Two ball screws on one axis end in the middle of a slide, and this piece holds both inner bearings, 26 mm outside and 8 mm wide, which must stay in line yet slide as the screws warm. Measured from mid-length, the centreline and the seat under the foot, the bearings lie at x = 26 to 34 on each side, 22 mm up; the bed offers a 61 mm wide trough with a true wall at y = 30.5, M6 threads at (±22, ±21) and a 6 mm pin at (0, -21) standing 10 mm high. Two buffers with M4 studs face each way from x = ±45, at y = ±7 and 48 mm up, and may push with 3 kN, while below them the carriages' nut screws can come as near as x = ±38 and a sealing strip passes 55.5 mm up; 150 are made a year.

Both bearings need one line, so a single 26 mm bore runs through the whole 70 mm length and is finished in one pass. It has no shoulders, which lets the bearings float. At 150 a year the piece is milled from 6061-T6 plate.

The body stops at x = ±35 to clear the nut screws. Only two horns, 10 mm high, reach out to ±45 for the buffers.

The upright is 31 mm wide, which leaves walls of 2.5 mm beside the bore. A 3 kN push acts 26 mm above the bore's axis: 78,000 / (2 × 2.5 × 70² / 6) = 19 MPa.

The foot is 10 mm thick and takes four M6 screws. Its pin hole is a cross slot, 6.03 × 7 mm, so the pin takes thrust along x while the trough's wall sets the line.

The part in CadQuery (millimetres):

```python
"""Centre support. The bearings of both screws float in its one bore."""

import cadquery as cq

home_x, stroke = 285, 150
overrun_in = 10
axis_z = 38
lead_in = 0.5
shaft_play = 0.03
m6_clear = 6.6
land_z = 16
slider_l = 120
floating_bearing = (10, 15.1, 26, 8)
buffer_d = 10
buffer_l = 20
buffer_y = 7
buffer_z = 64
foot_t, foot_w, foot_screw_y = 10, 61, 21  # the feet lie against the rear wall of the base's trough
foot_dowel_d, foot_slot_l = 6, 7  # one dowel in a cross slot takes the thrust
support_screw_x = 22
upright_w, horn_l = 31, 10  # horns carry the inner buffers, which can give 15 before the nut's screws reach the upright
bore_z = axis_z - land_z
horn_x = home_x - stroke - overrun_in - slider_l / 2 - buffer_l
support_x, horn_z = horn_x - horn_l, buffer_z - buffer_d / 2 - land_z
upright_h = buffer_z + buffer_d / 2 - land_z
tap_d, tap_depth, tap_pitch = 4, 9.5, 0.7
BOTH = (-1, 1)
UP = (True, True, False)


def buffer_thread(side):
    """A tapped hole that opens at the origin, towards the given side in x, with its drilled core and point."""
    r, core = tap_d / 2, round(tap_d - tap_pitch + 0.001, 1) / 2
    drill_depth = tap_depth + 2.5 * tap_pitch
    profile = [
        (0, 0),
        (0, r),
        (-side * tap_depth, r),
        (-side * tap_depth, core),
        (-side * drill_depth, core),
        (-side * (drill_depth + 0.6 * core), 0),
    ]
    return cq.Workplane("XY").polyline(profile).close().revolve(360, (0, 0, 0), (1, 0, 0))


# Foot and upright
support = (
    cq.Workplane("XY")
    .box(2 * support_x, foot_w, foot_t, centered=UP)
    .union(
        cq.Workplane("XY", origin=(0, 0, foot_t))
        .box(2 * support_x, upright_w, upright_h - foot_t, centered=UP)
    )
    .faces("<Z").edges().chamfer(lead_in)
)

# Bearing bore, with a lead-in at both ends
bore = (
    cq.Workplane("YZ", origin=(0, 0, bore_z))
    .circle(floating_bearing[2] / 2)
    .extrude(support_x, both=True)
)
support = support.cut(bore).edges("%CIRCLE").chamfer(lead_in)

# Horns
horns = cq.Workplane("XY", origin=(0, 0, horn_z)).box(2 * horn_x, upright_w, upright_h - horn_z, centered=UP)
support = support.union(horns)

# Dowel slot, with a lead-in on the face that the dowel enters
dowel_slot = (
    cq.Workplane("XY", origin=(0, -foot_screw_y, 0))
    .slot2D(foot_slot_l, foot_dowel_d + shaft_play, 90)
    .extrude(foot_t)
)
support = (
    support.cut(dowel_slot)
    .edges(
        cq.selectors.BoxSelector(
            (-foot_dowel_d, -foot_screw_y - foot_slot_l / 2 - 0.1, -0.1),
            (foot_dowel_d, -foot_screw_y + foot_slot_l / 2 + 0.1, 0.1),
        )
    )
    .chamfer(lead_in)
)

# Foot screws
foot_screws = (
    cq.Workplane("XY")
    .rarray(2 * support_screw_x, 2 * foot_screw_y, 2, 2)
    .circle(m6_clear / 2)
    .extrude(foot_t)
)
support = support.cut(foot_screws)

# Buffer threads
for s in BOTH:
    for y in (-buffer_y, buffer_y):
        support = support.cut(buffer_thread(s).translate((s * horn_x, y, buffer_z - land_z)))

result = support
```
